A small chain pulley sits in an 11 mm wide window milled into a steel web 18.5 mm thick, and needs an axle. From the pulley's middle, the web's metal runs from 5.5 to 8.5 mm on the outer side and from 5.5 to 10 mm on the inner side, with a reamed hole of 11.97 mm through both. Rollers and guides pass along both outer faces, so nothing may project. The needle bearing, 12 × 16 × 10 mm, has no inner ring. Both chain strands pull the pulley toward the middle of the web's length, with 1.2 kN in work and 7.3 kN if the fork strikes the rack. Grease must reach the needles from the outer end through a flush 4 × 5 mm nipple. Yearly need: 400, for use at −30 °C.

With no inner ring in the bearing, the needles roll on the pin itself. It therefore has to be hard and ground: 16MnCr5, turned, case hardened and finished to 12 mm. One diameter serves as raceway and as press fit, with 0.03 mm of interference in the web.

Its length is 18 mm in a web of 18.5 mm, so each end lies 0.25 mm below the surface. The ends have 0.5 mm chamfers to start the press fit.

Taken as a point load, 7.3 kN puts about 3.8 kN on the thin outer side, 6.9 mm from the middle. That is 26 Nm, or about 210 MPa at the middle, where the grease holes weaken the 12 mm pin.

The nipple's hole runs from the outer end to the middle, where a 2.5 mm cross hole opens under the needles. The pin is pressed in with this hole toward the middle of the web's length, the side on which the needles carry nothing.

The model, in OpenSCAD:

```openscad
// Pulley pin.

$fn = 96;

PRESS = 0.03;
S2_WEB_OUT = 57;
NIPPLE_D = 4;
GREASE_D = 2.5;
TINE_CHAIN_X = 48.5;
PULLEY_PIN = [12, 18];
PULLEY_PIN_SINK = 0.25;
POINT = 0.3;  // length of a drill's point, in diameters
CHAMFER = 0.5;
eps = 0.01;

PULLEY_PIN_OUT = S2_WEB_OUT - PULLEY_PIN_SINK - TINE_CHAIN_X;  // its outer end, from the middle of the pulley


// A drilled hole with a pointed end, down from the origin.
module plain(d, through) {
    tip = POINT * d;
    depth = through + tip + 1;
    rotate_extrude()
        polygon([[0, -depth], [d / 2, tip - depth], [d / 2, eps], [0, eps]]);
}

// A drilled hole that is reamed to d and countersunk.
module reamed(d, through) {
    countersink = round(d) + 1;
    plain(round(d) - 0.2, through);
    translate([0, 0, -through - 1])
        cylinder(h = through + 1 + eps, d = d);
    translate([0, 0, -countersink / 2])
        cylinder(h = countersink / 2 + eps, r1 = 0, r2 = countersink / 2 + eps);
}

// A nipple's seat in the end face at one height, and the cross hole at another that opens under the bearing.
module grease_holes(end, bearing, radius) {
    translate([0, 0, end])
        reamed(NIPPLE_D - PRESS, end - bearing + 1);
    translate([radius, 0, bearing])
        rotate([0, 90, 0])
            plain(GREASE_D, radius - 2);
}

module chamfered_cylinder(r, h, c) {
    rotate_extrude()
        polygon([[0, 0], [r - c, 0], [r, c], [r, h - c], [r - c, h], [0, h]]);
}


difference() {
    translate([0, 0, PULLEY_PIN_OUT - PULLEY_PIN[1]])
        chamfered_cylinder(PULLEY_PIN[0] / 2, PULLEY_PIN[1], CHAMFER);
    grease_holes(PULLEY_PIN_OUT, 0, PULLEY_PIN[0] / 2);
}
```
